At the back of a robot drive, this part encloses the brake and encoder, carries the circuit board and cools it. z is the drive's axis; z values share one datum. Sizes in mm.

- Motor housing: 59 pilot, z = 75 to 79. The brake behind it is 58 across and ends at z = 95.
- Encoder board: 50 × 1.6, underside at z = 110, to be centred. It stands on three M3 spacers on a 43 circle at 75°, 195° and 315°, whose threads also take this part.
- A 21 × 4 bearing at z = 111.85 needs a seat with 0.25 free at each end.
- Circuit board: 70 across, on a 0.5 pad, underside at z = 117.6. Three M3 screws on a 43 circle at 15°, 108° and 252°. Pins stick out below it, beyond 50 across. An 18 grommet hangs 1.2 below it in the middle.
- Three leads come out at 45°, 165° and 285°.
- All but the circuit board must pass the barrel's 66 bore; that board is fitted once the barrel is on. 900 a year.

It has to centre two things on the motor's axis and also conduct heat, so it is a cup turned from 6061.

The skirt is 59 mm inside and 62 mm outside, which passes the 66 mm bore. It reaches down to z = 75.5, so it laps the pilot by 3.5 mm and stays off the shoulder below. Heat from the board goes down this skirt into the motor housing.

The end plate is 5.5 mm thick. From below it has a shallow 50.05 mm recess that centres the encoder board, and a 21 mm bearing seat. A 1 mm lip with a 19 mm hole closes the seat and clears the grommet.

On top, a flat land 50 mm across takes the pad. Outside it the plate drops by 3 mm, so the pins touch nothing. The three fixing screws are countersunk 0.2 mm below the land, so the pad lies flat. Three milled slots, 12 mm wide and open to the outside, let the leads lie in place while the barrel slides over.

The model, in build123d:

```python
"""Arm rear cover."""

import functools
import math
from dataclasses import dataclass
from build123d import *

@dataclass(frozen=True)
class Rear:
    """What sits behind the motor. J1 to J3 have one set, the wrist joints another"""
    name: str
    wall: float  # where the motor housing's end wall begins
    bearing: float  # bore of the rear ball bearing
    bore: float  # through the rotor shaft
    brake_d: float
    brake_circle: float
    brake_torque: float
    clip: tuple  # DIN 471 circlip behind that bearing: groove, width, height of its lugs, and the gap between them
    boss: float  # round the output flange's mouth; the arm's is wide enough for a harness anchor
    relief: float  # of the holes that lighten the end wall
    lap: float  # of the rear cover's skirt on its pilot
    setback: float = 0  # the same pieces stand this much further back behind a long motor

    bearing_z = property(lambda r: r.wall + BEARING_LIP)
    clip_z = property(lambda r: r.bearing_z + BEARING_W)
    case_end = property(lambda r: r.wall + END_WALL)
    back = property(lambda r: r.case_end + RETAINER_T)  # the face that the brake stands on
    skirt_z = property(lambda r: r.case_end - r.lap)
    brake_back = property(lambda r: r.back + BRAKE_L)
    ring_z = property(lambda r: r.brake_back + RING_GAP)
    shaft_end = property(lambda r: r.ring_z + RING_HUB)
    reader_z = property(lambda r: r.brake_back + READER_POST)
    plate_z = property(lambda r: r.reader_z + BOARD_T)  # underside of the rear cover's plate
    end_bearing_z = property(lambda r: r.plate_z + END_FLOAT)
    tube_end = property(lambda r: r.end_bearing_z + END_BEARING_W - TUBE_LIP)
    pad_z = property(lambda r: r.plate_z + REAR_PLATE)
    board_z = property(lambda r: r.pad_z + PAD_T)
    board_top = property(lambda r: r.board_z + BOARD_T)
    bearing_seat = property(lambda r: r.bearing + BEARING_RISE + RETAIN)
    retainer_bore = property(lambda r: r.bearing + BEARING_RISE - 3)
    cover_bore = property(lambda r: r.brake_d + 1)
    relief_circle = property(lambda r: (r.bearing + BEARING_RISE + r.cover_bore) / 2)
    slot_floor = property(lambda r: r.brake_d / 2 - 3)
    brake_seat = property(lambda r: r.bearing - 1)
    brake_flats = property(lambda r: r.bearing - 2.4)
    ring_seat = property(lambda r: r.bearing - 3)


ARM_REAR = Rear("arm", wall=69.5, bearing=25, bore=19, brake_d=58, brake_circle=51, brake_torque=1.0, clip=(23.9, 3, 4.4, 4.2), boss=30, relief=7, lap=3.5)
BEARING_W, BEARING_RISE = 7, 12  # series 6800: width, and outside less bore
END_BEARING_D = 21
END_BEARING_W = 4
END_FLOAT = 0.25
TUBE_LIP = 0.8
END_WALL = 9.5
BEARING_LIP = 1.5
RETAINER_T = 2
LEAD_ANGLES = {"encoder": 45, "motor": 165, "brake": 285}  # where the drive's three leads lie
SLOT_WIDE = 12
SLOT_CORNER = 5
BRAKE_L = 14
RING_GAP = 0.5
RING_HUB = 5
POST_CIRCLE = 43
READER_POST = 15
READER_D = 50
REAR_WALL, REAR_PLATE, REAR_EYE, PIN_ROOM, FLUSH_SINK = 1.5, 5.5, 19, 3, 0.2  # rear cover; its shoulder lies low for the plugs' pins
PAD_T = 0.5
BOARD_T = 1.6
BOARD_ANGLES = (15, 108, 252)  # its screws, which fit one way only
BOND = 0.05
RETAIN = 0.02
LEAD_IN = 0.4
CLEAR = {2: 2.4, 3: 3.4, 4: 4.5, 6: 6.6, 8: 9}


def half_section(*corners, plane=Plane.XZ):
    """A closed outline through corners (diameter, z). A third number breaks that corner: a chamfer, or a radius if negative."""
    with BuildSketch(plane) as sketch:
        Polygon(*[(c[0] / 2, c[1]) for c in corners], align=None)
        for d, z, edge in (c for c in corners if len(c) > 2):
            corner = sketch.vertices().sort_by_distance((d / 2, z, 0))[0]
            chamfer(corner, edge) if edge > 0 else fillet(corner, -edge)
    return sketch.sketch


def polar(circle, angle, z=0):
    return Vector(circle / 2 * math.cos(math.radians(angle)), circle / 2 * math.sin(math.radians(angle)), z)


def spaced(count, start=0):
    return [start + k * 360 / count for k in range(count)]


def around(circle, angles, z, down=False):
    """Places on a circle at height z, looking along +z, or along -z."""
    return [Pos(polar(circle, a, z)) * Rot(180 * down, 0, 0) for a in angles]


@functools.cache
def countersink(d, head, sink, depth):
    """Clearance hole under z = 0 for a countersunk screw whose head lies sink below the face."""
    with BuildPart() as hole:
        revolve(half_section((0, 1), (head + 2 * sink + 2, 1), (CLEAR[d], -sink - (head - CLEAR[d]) / 2), (CLEAR[d], -depth), (0, -depth)), Axis.Z)
    return hole.part


POST_ANGLES = spaced(3, 75)


def lead_way(angle, floor, width, z0, z1):
    """A slot from outside in to the radius floor, with the round corners that a mill leaves."""
    with BuildPart() as slot:
        with BuildSketch(Plane.XY.offset(z0).rotated((0, 0, angle))):
            with Locations((floor, 0)):
                RectangleRounded(30, width, SLOT_CORNER, align=(Align.MIN, Align.CENTER))
        extrude(amount=z1 - z0)
    return slot.part


r = ARM_REAR

outside, end, recess, shoulder = r.cover_bore + 2 * REAR_WALL, r.skirt_z, READER_D + BOND, r.pad_z - PIN_ROOM
seat, floor = END_BEARING_D + RETAIN, r.end_bearing_z + END_BEARING_W + END_FLOAT
with BuildPart() as cover:
    revolve(half_section((r.cover_bore, end, LEAD_IN), (outside, end, 0.3), (outside, shoulder, LEAD_IN), (READER_D, shoulder, -0.8), (READER_D, r.pad_z, 0.3), (REAR_EYE, r.pad_z, 0.3), (REAR_EYE, floor),
                         (seat, floor), (seat, r.plate_z, LEAD_IN), (recess, r.plate_z), (recess, r.plate_z - 1, 0.2), (r.cover_bore, r.plate_z - 1)), Axis.Z)
    with Locations(*around(POST_CIRCLE, POST_ANGLES, r.pad_z)):
        add(countersink(3, 6.72, FLUSH_SINK, REAR_PLATE), mode=Mode.SUBTRACT)
    with Locations(*around(POST_CIRCLE, BOARD_ANGLES, r.pad_z)):
        Hole(1.5, REAR_PLATE)  # M3
    for angle in LEAD_ANGLES.values():
        add(lead_way(angle, r.slot_floor, SLOT_WIDE, end, r.pad_z), mode=Mode.SUBTRACT)

result = cover.part
```
